Two M12 proximity switches, 35 mm long, must tell a robot's lifting drive when its deck has reached either end of its travel. They watch the vertical face of a steel beam that moves up and down, with a gap of 1.5 mm to their tips.

Depths are from that face and heights from the underside of the motor plate overhead. The switches' axes lie 118 mm and 32 mm below the plate, one above the other, and each needs a few millimetres of height adjustment. The plate has two M5 threads 27 mm from the beam's face, 11 mm either side of the switches' line. A gear motor's flank stands 20 mm to one side of that line. Only the switches' weight and vibration load the part; 25 are built a year.

An angle hanging from the motor plate does this with one bend. I cut it from 3 mm S235 by laser, fold it with a 3 mm inside radius and zinc plate it. The switches weigh little, so the thickness is for stiffness: a tip that shakes would make the 1.5 mm gap uncertain.

The upright face stands 8 mm from the beam, which leaves room for a switch's 6 mm nut in front of it. It hangs 134 mm down, 16 mm past the lower switch's axis. Each switch sits in an upright slot 12.5 mm wide and 18.5 mm long, giving 3 mm of setting up and down.

The bracket is 36 mm wide, so it passes the gear motor by 2 mm. The 28 mm foot points away from the beam and has two 5.5 mm holes for the M5 screws.

The part in CadQuery (millimetres):

```python
"""Limit bracket. Hangs from the motor plate beside the front beam; the switches for both ends of the stroke are set in its slots.
z is the height over the floor, with the motor plate's underside at 206.5. The beam's face lies at y = -204, and y runs away from it; x = 0 is the switches' line."""

import cadquery as cq

T_TRAY = 3.04
T_PLATE = 7.94
T_DECK = 9.53
T_NUT = 12.7
T_BEAM = 25.4
CLEAR = {3: 3.4, 4: 4.5, 5: 5.5, 6: 6.6, 8: 9}  # clearance holes, ISO 273 medium
RIM_Z = 224
SOCKET_HOLE = 12.2
HEIGHT, MAT_T, DECK_T = 260, 2, T_NUT
DECK_Z = HEIGHT - MAT_T - DECK_T
TOP_Z = RIM_Z - T_PLATE
STROKE = 60
POST_L = 131
BEAM_TOP = DECK_Z - POST_L
BEAM_Z = BEAM_TOP - T_BEAM
MOTOR_PLATE_Z = TOP_Z - T_DECK
LIMIT_X = -50
LIMIT_Y = -196
LIMIT_W = 36
LIMIT_FOOT = 28
LIMIT_R = 3
LIMIT_Z, LIMIT_SLOT = [BEAM_Z, BEAM_TOP + STROKE], 6  # the beam's edges reach them at the ends of the stroke

LIMIT_SCREWS = [(LIMIT_X + dx, LIMIT_Y + LIMIT_FOOT - 9) for dx in (-11, 11)]

bottom, top = LIMIT_Z[0] - 16, MOTOR_PLATE_Z
bend = LIMIT_R + T_TRAY  # outside radius
bracket = (
    cq.Workplane("YZ")
    .moveTo(LIMIT_Y, bottom)
    .lineTo(LIMIT_Y, top - bend)
    .tangentArcPoint((LIMIT_Y + bend, top), relative=False)
    .lineTo(LIMIT_Y + LIMIT_FOOT, top)
    .lineTo(LIMIT_Y + LIMIT_FOOT, top - T_TRAY)
    .lineTo(LIMIT_Y + bend, top - T_TRAY)
    .tangentArcPoint((LIMIT_Y + T_TRAY, top - bend), relative=False)
    .lineTo(LIMIT_Y + T_TRAY, bottom)
    .close()
    .extrude(LIMIT_W / 2, both=True)
)

slots = (
    cq.Workplane("XZ", origin=(0, LIMIT_Y, 0))
    .pushPoints([(0, z) for z in LIMIT_Z])
    .slot2D(LIMIT_SLOT + SOCKET_HOLE + 0.3, SOCKET_HOLE + 0.3, 90)
    .extrude(-T_TRAY)
)
holes = (
    cq.Workplane("XY", origin=(0, 0, top))
    .pushPoints([(x - LIMIT_X, y) for x, y in LIMIT_SCREWS])
    .circle(CLEAR[5] / 2)
    .extrude(-T_TRAY)
)

result = bracket.cut(slots).cut(holes)
```
